The free lower end of an actuator's lead screw hangs inside a hollow steel rod, some 220 mm below its only bearing. It needs a guide, or it will whip and scrape the rod.

- The screw is 14 mm across. Its flat end has an M5 thread on the axis.
- The rod's bore is 16 mm, drawn and not machined.
- The guide turns with the screw at 110 rpm, while the rod slides 180 mm past it.
- It carries no load but the screw's own sway, in grease.
- The rod is pushed over it during assembly, from below.
- Length is free up to 15 mm.
- Two actuators per machine make 24 guides a year.

The guide rubs on raw steel both round and along, so it should be softer than the rod and slide well with little grease. Acetal does that, and a small bush is quickly turned from bar.

It is 15.6 mm across. That leaves 0.2 mm a side in the rod, while the screw itself has 1 mm, so the guide always touches first. The play also takes up the unmachined bore.

At 110 rpm the rim slides at only 0.09 m/s, and with no load but sway a length of 8 mm is enough.

A plain 5.5 mm hole lets an M5 screw hold it against the lead screw's end. Both outer edges are bevelled by 0.5 mm, so the rod finds its way over them.

CAD program (build123d, mm):

```python
"""Tip guide. Centres the lead screw's free end in the rod."""

import math
from build123d import *

CLEAR = {3: 3.4, 4: 4.5, 5: 5.5, 6: 6.6, 8: 9}  # ISO 273 medium
ROD_D = 20
ROD_WALL = 2
TIP_GUIDE_L = 8


def outline(corners, plane=Plane.XY):
    """A face through corners (x, y) or (x, y, radius)."""
    face = Face(Wire.make_polygon([c[:2] for c in corners]))
    for c in corners:
        if len(c) == 3:
            face = face.fillet_2d(c[2], [face.vertices().sort_by_distance((*c[:2], 0))[0]])
    return plane * (face if face.normal_at().Z > 0 else -face)


def spin(profile, mode=Mode.ADD):
    """Revolves a profile of (radius, z) about z."""
    revolve(outline(profile, Plane.XZ), Axis.Z, mode=mode)


def steps(rounds, lead_in=0.5):
    """A shaft's profile from its end inward, through (diameter, from, to), each with a lead-in."""
    profile = []
    for d, a, b in rounds:
        shoulder = not profile or d / 2 - profile[-1][0] > 2 * lead_in
        profile += [(d / 2 - lead_in, a)] * shoulder + [(d / 2, a + math.copysign(lead_in, b - a)), (d / 2, b)]
    return profile


ROD_BORE = ROD_D - 2 * ROD_WALL
TIP_GUIDE_OUTSIDE = steps([(ROD_BORE - 0.4, TIP_GUIDE_L, 0.5)]) + [(ROD_BORE / 2 - 0.7, 0)]

with BuildPart() as guide:
    spin([(CLEAR[5] / 2, TIP_GUIDE_L)] + TIP_GUIDE_OUTSIDE + [(CLEAR[5] / 2, 0)])

result = guide.part
```
